A robot's base joint has an oil-filled hollow reducer, and the cables must pass up its middle without meeting oil or moving gears. Design the fixed lining of that passage. Heights count from the floor of its recess in the base.

- Recess: 150 mm across, 6 mm deep, with a hole of 112 mm below it.
- The reducer's fixed carrier closes the recess at height 6 and leaves a hole of 130 mm. An O-ring 142x3 must seal here.
- From 75 to 148 mm, a gear with a bore of 122 mm spins round the part at up to 1,350 rpm.
- From 153 to 165 mm, a lip seal 120x150x12 in the turning frame runs on the part at up to 100 degrees/s.
- Two cable bundles, 30 and 18 mm thick, twist inside by 170 degrees each way and need plenty of room.
- 1,000 a year.

The seal sets the outside at 120 mm, which leaves 1 mm to the spinning gear all round. A bore of 100 mm gives the two bundles room to twist and leaves a 10 mm wall.

Hollow C45 bar suits this: its bore can stay as supplied, and the steel can be hardened where the lip runs. That land is then ground. The tube is 173 mm long: the land passes the seal by 2 mm, and a 6 mm cone above it leads the lip on as the frame comes down. The cone ends at 114.5 mm, as a 120 mm seal needs. A 3 mm cone that ends at 118 mm would leave the rim 3.5 mm too wide, and the lip could catch on it and fold.

A flange of 149.9 mm drops into the recess. At 5.9 mm thick it lies 0.1 below the carrier, so the carrier still seats on the base. Its upper rim is cut back to 142 mm across and 2.2 mm deep, which makes the O-ring's groove together with recess and carrier. The bore widens at both ends, to 108 mm at the top, so that no sharp edge meets the cables.

The model, in OpenSCAD:

```openscad
// Cable tube.

$fn = 180;

RECESS_DEPTH = 2.3;

// (radius, height) corners
CABLE_TUBE = [
    [53, 0],
    [74.2, 0],
    [74.95, 0.8],
    [74.95, 6 - RECESS_DEPTH],
    [71, 6 - RECESS_DEPTH],
    [71, 5.9],
    [60, 5.9],
    [60, 167],
    [57.25, 173],
    [54, 173],
    [50, 163],
    [50, 5]
];

// A profile of (radius, height) corners, revolved about the z axis.
module turned(profile) {
    rotate_extrude()
        polygon(profile);
}

turned(CABLE_TUBE);
```
